- Closes the back of a small aluminium camera housing on a quadcopter and keeps the camera from sliding out.
- Datum: the optical axis, on the housing's flat back face, x sideways, y up.
- The opening to cover is 13.6 x 12.6 mm. The camera's back is flush with the housing's face.
- M1.6 threads are at x ±8.4, y 0. The screws are 5 mm long and the threads 3.8 mm deep.
- A cable bundle 1.3 mm thick leaves the camera near y 4, and must come out without being pinched.
- Soft dampers stand at x ±10; don't touch them.
- It should help to carry the camera's heat away and survive crashes.
- Make 1,500 a year.

This is a flat lid, so I mill it from aluminium plate and anodise it like the housing; metal also takes heat from the camera's back. A stamping die would not pay at 1,500 a year.

At 2 mm thick, the cap leaves 3 mm of each screw in its 3.8 mm thread, so the screws clamp before they bottom. The camera is flush with the housing, and the flat inner face holds it without any step.

The outline is 19.8 mm wide, which stays 0.1 mm clear of each damper, and 15.2 mm high. It overlaps the opening by 1.3 mm above and below. The corners are cut off at a slant but still cover the opening's corners. Outside the 1.8 mm screw holes only 0.6 mm of edge is left, which the dampers' spacing dictates. A 6 x 2.5 mm slot at y 4 lets the cable bundle out with room to bend as the camera tilts.

CAD program (FreeCAD, mm):

```python
"""Camera cap. Shuts the camera into its armour"""

import math
import FreeCAD as App
import Part
from FreeCAD import Vector

M16_CLEAR = 1.8
CAP_T = 2
CAP_SCREW_X = 8.4
CAP = [(6.2, -7.6, 2), (9.9, -3.6, 2), (9.9, 3.6, 2), (6.2, 7.6, 2)]
CAP_SLOT = (6, 2.5)
CAP_SLOT_Y = 4


def both_sides(half):
    """A closed outline from its half on +x."""
    return [*half, *((-c[0], *c[1:]) for c in reversed(half) if c[0])]


def outline(corners):
    """A face through the corners, each rounded by its radius."""
    spots = [Vector(x, y, 0) for x, y, radius in corners]
    bends = []
    for k, (x, y, radius) in enumerate(corners):
        into = (spots[k] - spots[k - 1]).normalize()
        out = (spots[(k + 1) % len(spots)] - spots[k]).normalize()
        turn = into.getAngle(out)
        leg = radius * math.tan(turn / 2)
        crown = spots[k] + (out - into).normalize() * (radius / math.cos(turn / 2) - radius)
        bends.append((spots[k] - into * leg, crown, spots[k] + out * leg))
    edges = []
    for (start, crown, end), following in zip(bends, bends[1:] + bends[:1]):
        edges.append(Part.Arc(start, crown, end).toShape())
        edges.append(Part.LineSegment(end, following[0]).toShape())
    return Part.Face(Part.Wire(edges))


def slot(length, width, y):
    """A face with round ends, along x and centred on x = 0."""
    r = width / 2
    x = length / 2 - r
    return Part.Face(Part.Wire([
        Part.LineSegment(Vector(-x, y - r, 0), Vector(x, y - r, 0)).toShape(),
        Part.Arc(Vector(x, y - r, 0), Vector(x + r, y, 0), Vector(x, y + r, 0)).toShape(),
        Part.LineSegment(Vector(x, y + r, 0), Vector(-x, y + r, 0)).toShape(),
        Part.Arc(Vector(-x, y + r, 0), Vector(-x - r, y, 0), Vector(-x, y - r, 0)).toShape(),
    ]))


cap = outline(both_sides(CAP)).extrude(Vector(0, 0, CAP_T))
cap = cap.cut(slot(*CAP_SLOT, CAP_SLOT_Y).extrude(Vector(0, 0, CAP_T)))
for x in (CAP_SCREW_X, -CAP_SCREW_X):
    cap = cap.cut(Part.makeCylinder(M16_CLEAR / 2, CAP_T, Vector(x, 0, 0)))

result = cap
Part.show(result)
```
